In the crank drives of a moving figure, this piece keeps a rod's ball joint off the flat face of the arm it is bolted to, with an M12 screw passing through both; ten are used in each figure, 200 a year. The ball is 16 mm wide, but the rod's shank is 20 mm in diameter with an 18 mm lock nut, and at some angles both pass over a screw head that stands 5.3 above the crank's face. The worst load is an estimated 2.3 kN across the screw at the ball's middle, when a hand pushes the tail aside.

Without a spacer, the shank would foul the arm: its 10 mm radius exceeds the ball's half width of 8. The nut's corners reach 10.4 mm, so passing the screw head needs at least 10.4 + 5.3 − 8 = 7.7 mm. I make the spacer 12 long, which leaves 4.3 mm for tilt and scatter.

It is a plain ring, drilled and parted from quenched and tempered C45 bar, faced and zinc plated. The bore is 12.2. The outside is only 16, so that it bears on the ball and not on the rod's swinging eye.

The small ring area, 84 mm², limits the screw. A clamp force of 15 kN gives 178 MPa, so the screw is tightened to about 36 Nm, not to its full torque. The worst load acts 20 mm off the arm and adds 46 Nm, or 173 MPa at the ring's edge. The sum, 351 MPa, would pass the 235 MPa yield of S235 by 116 MPa, and the edge could bed in and the screw lose clamp force. So I make the ring of C45, quenched and tempered, which yields at 430 MPa or more and leaves 79 MPa. The arm's face is softer and may still bed in a little, so this joint is still to be tested and retightened.

The model, in CadQuery:

```python
"""Spacer M12, of C45, quenched and tempered."""

import cadquery as cq

bolt = 12
bore, outside, length = bolt + 0.2, round(1.25 * bolt + 1.5), 12

result = cq.Workplane("XY").circle(outside / 2).circle(bore / 2).extrude(length)
```
